Design the hub of a small toy robot's drive wheel. Datum: the outer end of the drive hexagon, outboard positive.

- Drive: a hexagon 8 mm across flats and 3.2 mm long, with an 11 mm flange behind it. Stall torque is 0.1 N m.
- Fixing: an M3 stud reaches to +6.5 and takes a 0.5 mm washer and a 4 mm lock nut, with about 250 N of clamp.
- Tyre: 9 mm wide, its middle plane at +2.5. Its bore is 42 mm and should be stretched by about 1 mm. Inside it has a bead 0.7 mm high, 2.8 mm wide at the tip and 3.4 mm at the root.
- The drive's bearing ends at -4.6.
- Radial load reaches about 25 N when a child leans on the robot.
- It should look like an open wheel, and nothing may stand out past the tyre's outer face.
- 40,000 a year.

The stud sets the web: 6.5 - 4.5 leaves 2 mm, so it is 1.6 mm thick where the washer bears. It seats on the hexagon's end, 2.5 mm inboard of the tyre's middle, which keeps nut and stud inside the tyre's outer face.

A 13 mm boss holds a hexagon socket 8.2 mm across flats and 3 mm deep, 0.2 mm short of the flange, so the web seats first. At stall its flats see only about 2 MPa.

From the boss the web is dished 3.2 mm outward to the rim. Five windows open it up, and a 1.2 mm rib backs each spoke. The windows run straight through along the axle, so the mould's halves shut on each other there without extra slides.

The rim is 43 mm across, 1 mm over the tyre's bore, with a groove 0.8 mm deep and 3 mm wide at its floor for the bead. Two slides form that groove. ABS is stiff enough and moulds cleanly in white.

CAD program (CadQuery, mm):

```python
"""Wheel hub. A dished web with five windows, ribbed on the inner side; the rim's groove locks the tyre.

z = 0 is the tyre's middle plane and z points outboard; the brief's datum, the hexagon's outer end, is at z = -2.5.
"""

import math

import cadquery as cq

HOLE = 3.2
DRAFT = 0.6
LEAD_IN = 0.3
FIT = 0.2
COUPLING_AF = 8
TYRE_W = 9
RIM_D, RIM_WALL = 43, 2
GROOVE_W = 3
GROOVE_DEEP = 0.8
WEB_T, WEB_Z, WEB_RISE, WEB_FLAT_R = 1.6, -2.5, 3.2, 7
HUB_BOSS_D, HUB_BOSS_H, SPOKES, SPOKE_TURN, RIB_T = 13, 3, 5, 15, 1.2
WINDOW_IN, WINDOW_OUT, WINDOW_HALF, WINDOW_R = 8, 18, 8, 2
SPOKE_HOLE_R, SPOKE_HOLE_D = 10, 2


def half_section(points):
    """A closed outline of (radius, z) points, to be revolved about z."""
    return cq.Workplane("XZ").polyline(points).close()


rim, inner, half = RIM_D / 2, RIM_D / 2 - RIM_WALL, TYRE_W / 2
floor, flank, boss, top = rim - GROOVE_DEEP, GROOVE_W / 2, HUB_BOSS_D / 2, WEB_Z + WEB_T
section = half_section([
    (HOLE / 2, top), (WEB_FLAT_R, top), (inner, top + WEB_RISE), (inner + LEAD_IN, half), (rim, half),
    (rim, flank + LEAD_IN), (floor, flank), (floor, -flank), (rim, -flank - LEAD_IN),
    (rim, -half), (inner + LEAD_IN, -half), (inner, WEB_Z + WEB_RISE), (WEB_FLAT_R, WEB_Z), (boss, WEB_Z),
    (boss - LEAD_IN, WEB_Z - HUB_BOSS_H), (HOLE / 2, WEB_Z - HUB_BOSS_H)])
rib_room = half_section([
    (boss - 1, WEB_Z - HUB_BOSS_H + 0.5), (inner + 0.6, -half + 1.5), (inner + 0.6, WEB_Z + WEB_RISE + 0.5),
    (WEB_FLAT_R, WEB_Z + 0.5), (boss - 1, WEB_Z + 0.5)])

ribs = (
    cq.Workplane("XY", origin=(0, 0, WEB_Z - HUB_BOSS_H))
    .polarArray(rim / 2 + 2, 180 / SPOKES, 360, SPOKES)
    .rect(rim - 4, RIB_T)
    .extrude(TYRE_W, taper=-DRAFT)
    .intersect(rib_room.revolve(360, (0, 0, 0), (0, 1, 0)))
)
hub = section.revolve(360, (0, 0, 0), (0, 1, 0)).union(ribs)

window = (
    cq.Workplane("XY", origin=(0, 0, -half))
    .polyline([(WINDOW_IN, 0), (WINDOW_OUT, -WINDOW_HALF), (WINDOW_OUT, WINDOW_HALF)])
    .close()
    .extrude(TYRE_W)
    .edges("|Z")
    .fillet(WINDOW_R)
)
for i in range(SPOKES):
    hub = hub.cut(window.rotate((0, 0, 0), (0, 0, 1), i * 360 / SPOKES))

spoke_holes = (
    cq.Workplane("XY", origin=(0, 0, top + 0.2))
    .polarArray(SPOKE_HOLE_R, 180 / SPOKES, 360, SPOKES)
    .circle(SPOKE_HOLE_D / 2)
    .extrude(half)
)

corner_r = (COUPLING_AF + FIT) / 2 / math.cos(math.radians(30))
corner_angles = [math.radians(60 * i - SPOKE_TURN) for i in range(6)]
coupling = (
    cq.Workplane("XY", origin=(0, 0, WEB_Z - HUB_BOSS_H))
    .polyline([(corner_r * math.cos(a), corner_r * math.sin(a)) for a in corner_angles])
    .close()
    .extrude(HUB_BOSS_H)
)

result = hub.cut(spoke_holes).cut(coupling)
```
